- Closes the underside of a rotary table and holds the spindle's lower bearing and seal. Heights count from the bench; the table stands on it, so nothing may touch it.
- Housing: 138 mm bore; seat at 6.5 mm inside a 172.4 mm recess; six M5 threads on a 158 mm circle.
- Bearing 50 x 80 x 16 mm, underside at 18 mm. It must be free to shift axially. A circlip, 57 mm across and 2 mm thick, lies under its inner ring.
- Lip seal 48 x 65 x 8 mm below it; its track on the shaft runs from 5 to 13 mm.
- A pinion turns inside, from 50.5 mm off the axis outward and down to 23 mm.
- Side load from the bearing: up to 5 kN.
- Grease inside, splashes outside; taken off for service with hand tools.
- 500 a year.

Bearing seat and housing register must share an axis, so both are turned in one chucking from 6061 aluminium, then anodised. The load allows it: 5 kN on an 80 x 16 mm seat is 4 MPa.

The plate is 5 mm thick and stays 1.5 mm off the bench, with countersunk screws. A 138 mm spigot, less 0.04 mm, centres it and carries an O-ring.

The bearing sits in a boss 92 mm across, with 6 mm of wall, that rises to 34 mm. A much wider boss would meet the pinion, which begins 4.5 mm further out. The floor lies 0.5 mm under the outer ring, which leaves the bearing room to float. To slide, it also needs a seat of 80 mm H7 (80.00 to 80.03 mm), measured after anodising, which narrows the bore. Inside that floor a relief 73 mm wide clears the circlip, and a 1.5 mm lip below it backs the seal.

An O-ring and a close spigot hold the cover in, so two empty M5 threads let its own screws jack it out.

CAD program (CadQuery, mm):

```python
"""Bottom cover. Heights (_Z) count from the bench; the solid's origin lies on the cover's underside, 1.5 mm above it."""

from math import cos, dist, radians, sin
import cadquery as cq

CLEARANCE = {3: 3.4, 4: 4.5, 5: 5.5, 6: 6.6, 8: 9, 10: 11}
SLIP = 0.04  # off a spigot
EDGE = 0.5
LEAD_IN = (0.5, 1.5)  # across and along, where the seal's case enters
LOWER_BEARING_OUTSIDE, LOWER_BEARING_WIDTH = 80, 16  # 6010
LOWER_SEAL_OUTSIDE = 65
CORD_GROOVE = 2.65
CORD_DEPTH = 1.5
CAVITY = 138
COVER = 172
COVER_Z, COVER_SEAT_Z, COVER_SPIGOT_Z, COVER_GROOVE_Z = 1.5, 6.5, 16, 10.3
COVER_BOSS, COVER_THROAT, COVER_SHOULDER = 92, 58, 73
COVER_CIRCLE, COVER_SCREWS, COVER_TAP, COVER_SINK = 158, 6, 5, 11.2
JACK_FIRST = 30  # two empty threads take cover screws to press the cover out
LOWER_BEARING_Z = 18
LOWER_SEAL_TOP_Z = 14
FLOAT = 0.5  # under the lower bearing: the main bearing alone sets the spindle's height
LOWER_BEARING_TOP_Z = LOWER_BEARING_Z + LOWER_BEARING_WIDTH


def section(corners, origin=0):
    """Half section of a round piece as (diameter, height) points. A corner's third value is its chamfer, even or (across, along)."""
    points = []
    for k, (d, z, *chamfer_size) in enumerate(corners):
        if not chamfer_size:
            points.append((d, z - origin))
            continue
        across, along = chamfer_size[0] if isinstance(chamfer_size[0], tuple) else chamfer_size * 2
        for other in (corners[k - 1], corners[(k + 1) % len(corners)]):
            share = (across if other[1] == z else along) / dist((d / 2, z), (other[0] / 2, other[1]))
            points.append((d + (other[0] - d) * share, z + (other[1] - z) * share - origin))
    return points


def circle_of(diameter, count, first=0):
    """Hole centres on a pitch circle."""
    return [(diameter / 2 * cos(a), diameter / 2 * sin(a)) for a in (radians(first + 360 * k / count) for k in range(count))]


def underside(z):
    return cq.Workplane(cq.Plane(origin=(0, 0, z), xDir=(1, 0, 0), normal=(0, 0, -1)))


COVER_HOLES, JACK_HOLES = circle_of(COVER_CIRCLE, COVER_SCREWS), circle_of(COVER_CIRCLE, 2, JACK_FIRST)


def cord_groove(diameter, floor, start, width=CORD_GROOVE):
    return [(diameter, start), (floor, start), (floor, start + width), (diameter, start + width)]


def cover_section():
    spigot, seal_z, floor = CAVITY - SLIP, LOWER_SEAL_TOP_Z, LOWER_BEARING_Z - FLOAT
    return section([
        (LOWER_SEAL_OUTSIDE, COVER_Z, LEAD_IN), (COVER, COVER_Z, EDGE), (COVER, COVER_SEAT_Z, EDGE), (spigot, COVER_SEAT_Z),
        *cord_groove(spigot, CAVITY - 2 * CORD_DEPTH, COVER_GROOVE_Z), (spigot, COVER_SPIGOT_Z, EDGE), (COVER_BOSS, COVER_SPIGOT_Z),
        (COVER_BOSS, LOWER_BEARING_TOP_Z, 1), (LOWER_BEARING_OUTSIDE, LOWER_BEARING_TOP_Z, 0.8), (LOWER_BEARING_OUTSIDE, floor),
        (COVER_SHOULDER, floor), (COVER_SHOULDER, seal_z + 1.5), (COVER_THROAT, seal_z + 1.5), (COVER_THROAT, seal_z),
        (LOWER_SEAL_OUTSIDE, seal_z)], COVER_Z)


def make_bottom_cover():
    return (
        cq.Workplane("XZ")
        .polyline([(d / 2, z) for d, z in cover_section()])
        .close()
        .revolve(360, (0, 0), (0, 1))
        .copyWorkplane(underside(0))
        .pushPoints(COVER_HOLES)
        .cskHole(CLEARANCE[COVER_TAP], COVER_SINK, 90)
        .copyWorkplane(underside(0))
        .pushPoints(JACK_HOLES)
        .hole(COVER_TAP)
    )


result = make_bottom_cover()
```
